A coil winder's clamp bar has to swing through 110° and back on every cycle, driven by a rack with a stroke of 25 mm. Please design the pinion.

It sits on the bar's 12 mm steel journal, outside a bearing cap. From the cap's outer face, the journal reaches 23 mm outward, and the rack occupies 9 to 21 mm. The cap stands still, so the pinion must not touch it. The rack has module 1 and a pressure angle of 20°.

The cylinder behind the rack gives 804 mm² x 0.6 N/mm² = 482 N on the way out and 691 x 0.6 = 415 N on the way back. The pinion must pass this to the journal without slipping, or the clamps lose their upright position. Some play in the teeth is acceptable. We need 150 pinions a year for 150 machines, running in workshop air.

Stroke and swing settle the number of teeth. With 26 teeth of module 1, 110° takes π x 26 x 110 / 360 = 24.96 mm of the 25 mm; 27 teeth would need 25.9 mm. Fewer would swing the bar past 110° at full stroke, and with less torque. This pinion yields 482 x 0.013 = 6.3 N m.

It is turned from C45 with its bore and hub in one holding, so that the teeth are then hobbed true to the bore. The toothed part is 13 mm wide and covers the full 12 mm of the rack. Each tooth is 0.1 mm thinner than nominal for backlash.

An 8 mm long hub stands toward the cap and ends 1 mm from it. At 22 mm across it lies inside the 23.5 mm root circle, so the hob runs out over it. A 4 mm cross hole through hub and journal takes a pin, clear of the teeth. The pin carries 6.3 / 0.012 = 525 N on each side of the journal.

CAD program (CadQuery, mm):

```python
"""Pinion. In the result the cap's outer face lies at x = 11.5, the journal reaches outward along -x, and its axis is 13.9 above the origin."""

import math
import cadquery as cq


def pm(half, centre=0):
    return (centre - half, centre + half)


def size(span):
    return span[1] - span[0]


def polar(radius, degrees):
    return (radius * math.cos(math.radians(degrees)), radius * math.sin(math.radians(degrees)))


BEARING_6901 = (12, 15.8, 24, 6)
CROSS_PIN = (4, 22)  # spring pin ISO 8752
SWING_AXIS = (281, 851)
CLAMP_BAR_Z = pm(15, SWING_AXIS[1])
MODULE, PINION_TEETH, PINION_X, PINION_HUB_X, BACKLASH = 1, 26, (-432, -419), (-419, -411), 0.1
PINION_PIN_AT = PINION_HUB_X[0] + 3

# The piece gets its origin in the middle of its underside; datum is where that lies in the machine.
datum = cq.Vector(-421.5, 281, 837.1)

pitch_r, pressure = MODULE * PINION_TEETH / 2, math.radians(20)
base_r, root_r, tip_r = pitch_r * math.cos(pressure), pitch_r - 1.25 * MODULE, pitch_r + MODULE


def half_tooth(radius):
    roll = math.acos(min(base_r / radius, 1))
    return math.degrees((math.pi * MODULE / 2 - BACKLASH) / (2 * pitch_r) + math.tan(pressure) - pressure - math.tan(roll) + roll)


step = 360 / PINION_TEETH
teeth = cq.Workplane("YZ", origin=(PINION_X[0], *SWING_AXIS)).moveTo(*polar(root_r, -half_tooth(root_r)))
for k in range(PINION_TEETH):
    up, down = ([polar(r, k * step + s * half_tooth(r)) for r in (root_r, base_r, pitch_r, tip_r)] for s in (-1, 1))
    if k > 0:
        teeth = teeth.lineTo(*up[0])
    teeth = (
        teeth.lineTo(*up[1])
        .threePointArc(up[2], up[3])
        .lineTo(*down[3])
        .threePointArc(down[2], down[1])
        .lineTo(*down[0])
    )
p = teeth.close().extrude(size(PINION_X))

hub = cq.Workplane("YZ", origin=(PINION_HUB_X[0], *SWING_AXIS)).circle(22 / 2).extrude(size(PINION_HUB_X))
bore = (
    cq.Workplane("YZ", origin=(PINION_X[0], *SWING_AXIS))
    .circle(BEARING_6901[0] / 2)
    .extrude(size((PINION_X[0], PINION_HUB_X[1])))
)
pin_hole = (
    cq.Workplane("XY", origin=(PINION_PIN_AT, SWING_AXIS[0], CLAMP_BAR_Z[0]))
    .circle(CROSS_PIN[0] / 2)
    .extrude(size(CLAMP_BAR_Z))
)

result = p.union(hub).cut(bore).cut(pin_hole).translate(datum * -1)
```
